Background: an 11 mm cable bundle runs down the hollow forearm of a robot and twists ±180° as the forearm rolls. Its rear end must be held still, on the roll axis, inside the elbow housing.

Requirements, from the roll axis and the housing's open rear face:
- Hold the bundle's centre within 1 mm of the axis, 11 mm inside the face, running along the axis.
- Use a bought cushioned clip with an M5 screw. The bundle's centre is 13.5 mm to the side of the screw and 8.3 mm off the clip's seat.
- Fix to two M4 threads, 8.5 mm deep, in the rear face, 47 mm above the axis and 9 mm to each side. The boss round them starts 41 mm above the axis.
- Stay inside a cap gasket whose opening has a 59 mm radius there.
- Resist 50 N along the bundle.
- Dry space under a cap. Yearly need: 400.

The threads are in the rear face and the clamp point is inside it, so the foot lies on the face and the leg turns inward, into the housing. A single bend gives that shape from a laser-cut blank.

The leg stands 8 mm above the axis on its clip side, and the clip's 8.3 mm eye height brings the bundle to the axis within 0.6 mm. The clip's hole is 13 mm off centre to match the clip's sideways offset.

Fifty newtons acting 47 mm from the screws make 2.35 N m. Across the two holes, 31 mm of 3 mm steel is left, which gives about 50 MPa, so mild steel is ample.

The foot is 40 mm wide and ends 54 mm above the axis; its rounded corners stay 2.5 mm inside the gasket's opening. Zinc plating is enough in a dry room.

The part in CadQuery (millimetres):

```python
"""Roll bracket.

The foot's z = 3 side lies on the housing's rear face, and +z points into the housing.
The roll axis runs along z at x = 0, y = -11; +y is up.
"""

import cadquery as cq

CLEARANCE = {3: 3.4, 4: 4.5, 5: 5.5, 6: 6.6, 8: 9, 10: 11}

# Sheet angle: the foot lies on z = 0 toward +y, the leg stands behind y = 0.
t = 3
x0, x1, length = -20, 20, 43  # x from, x to, length
height = 24
holes = [(-9, 36), (9, 36)]
clip = (13, 14)  # x, z of the clip's screw in the leg

sheet = (
    cq.Workplane("YZ", origin=(x0, 0, 0))
    .polyline([(-t, 0), (length, 0), (length, t), (0, t), (0, height), (-t, height)])
    .close()
    .extrude(x1 - x0)
)

# bend
sheet = sheet.edges(cq.selectors.NearestToPointSelector((0, 0, t))).fillet(t)
sheet = sheet.edges(cq.selectors.NearestToPointSelector((0, -t, 0))).fillet(2 * t)

# free corners of the foot and the leg
sheet = sheet.edges("|Z and >Y").fillet(4)
sheet = sheet.edges("|Y and >Z").fillet(4)

# screw holes in the foot, then the clip's in the leg
sheet = (
    sheet.copyWorkplane(cq.Workplane("XY"))
    .pushPoints(holes)
    .circle(4.5 / 2)
    .cutBlind(t)
    .copyWorkplane(cq.Workplane("XZ"))
    .pushPoints([clip])
    .circle(CLEARANCE[5] / 2)
    .cutBlind(t)
)

result = sheet
```
